A 35 g quadcopter hovers on four of these small rotors, two of each hand; this is the one that turns anticlockwise seen from above. Each must give about 9 gf at 30,000 rpm and 16 gf at 40,000 rpm, from a motor that has 0.58 mN m to give at the higher speed.

Measure from the top of the motor's bush. The plain steel shaft is 0.8 mm across and ends 4.6 mm above it. A fixed collar with a 4.6 mm hole surrounds the shaft up to 0.75 mm above the bush. Fixed parts begin 20 mm from the shaft's axis, and the next shaft is 45 mm away. Overhead, keep below 9 mm. Users must be able to pull it off and push on a new one. It meets fingers and walls. Quantity: 400,000 a year.

With fixed parts 20 mm from the axis, I give the two blades a radius of 18 mm. Their pitch falls from 28 degrees at the root to 10 at the tip, because the tip moves faster through the same downwash. The chord is widest, 6.4 mm, at a radius of 14 mm.

PA6 is tough enough for knocks and fills thin blades: 0.7 mm in the middle and 0.5 mm at the edges. At 40,000 rpm the tip runs at 75 m/s. An even blade would feel 1,130 x 75² / 2, about 3 MPa, at its root; this narrower root sees up to 8 MPa, still small.

A 0.75 mm blind bore, 4.1 mm deep, grips the 0.8 mm shaft without glue. To gain that depth, a 2.4 mm shank runs down into the collar's hole and stops 0.5 mm above the bush. A cone at the mouth starts the shaft.

The part in build123d (millimetres):

```python
"""Propeller CCW."""

import functools
import math
from build123d import *

MOTOR_L = 15
MOTOR_Z = 11
MOTOR_TOP = MOTOR_Z + MOTOR_L
SHAFT_D, SHAFT_L = 0.8, 5
SHAFT_GRIP = 0.05
BLADE_Z, PROP_HUB_D, PROP_BELOW, PROP_ABOVE = 31.6, 3.8, 3.2, 2.4
SHANK_D, SHANK_L = 2.4, 1.5  # the hub runs on into the collar, to 0.5 above the motor's bush
BLADE_T, BLADE_EDGE = 0.7, 0.5  # the thinnest that the mould fills
BLADE = ((1, 2.2, 28), (3, 2.9, 28), (6, 4.7, 24), (10, 6.2, 19), (14, 6.4, 14), (16.4, 5.8, 11), (17.5, 4.4, 10), (18, 2.2, 10))  # radius, chord, pitch
CAMBER = 0.05
UP = (Align.CENTER, Align.CENTER, Align.MIN)


def corner_near(sketch, r, z):
    return sketch.vertices().sort_by_distance((r, z, 0))[0]


def blade_line(chord, pitch, lift=0.0, middle=None):
    """Trailing edge, middle and leading edge of a blade section's mean line, raised by lift."""
    y, z = chord / 2 * math.cos(math.radians(pitch)), chord / 2 * math.sin(math.radians(pitch))
    return (-y, -z + lift), (0, CAMBER * chord + (lift if middle is None else middle)), (y, z + lift)


@functools.cache
def make_propeller_ccw():
    """Turns anticlockwise seen from above; z = 0 is the blades' plane."""
    with BuildPart() as blade:
        for r, chord, pitch in BLADE:
            steep = 2 * math.cos(math.radians(pitch))
            back, belly = (blade_line(chord, pitch, way * BLADE_EDGE / steep, way * BLADE_T / steep) for way in (1, -1))
            with BuildSketch(Plane.YZ.offset(r)):
                with BuildLine():
                    ThreePointArc(*back)
                    Line(back[2], belly[2])
                    ThreePointArc(*belly[::-1])
                    Line(belly[0], back[0])
                make_face()
        loft()
    with BuildPart() as propeller:
        with BuildSketch(Plane.XZ) as hub:
            r, foot = PROP_HUB_D / 2, -PROP_BELOW - SHANK_L
            Polygon((0, foot), (SHANK_D / 2, foot), (r - 0.35, -PROP_BELOW), (r, -1), (r, 1), (r - 0.1, PROP_ABOVE), (0, PROP_ABOVE), align=None)
            fillet(corner_near(hub, r, PROP_ABOVE), 1)
        revolve(axis=Axis.Z)
        with PolarLocations(0, 2):
            add(blade.part)
        with Locations((0, 0, foot)):
            Cylinder((SHAFT_D - SHAFT_GRIP) / 2, MOTOR_TOP + SHAFT_L - BLADE_Z - foot, align=UP, mode=Mode.SUBTRACT)
            Cone(SHAFT_D / 2 + 0.25, (SHAFT_D - SHAFT_GRIP) / 2, 0.3, align=UP, mode=Mode.SUBTRACT)
    return propeller.part


result = make_propeller_ccw()
```
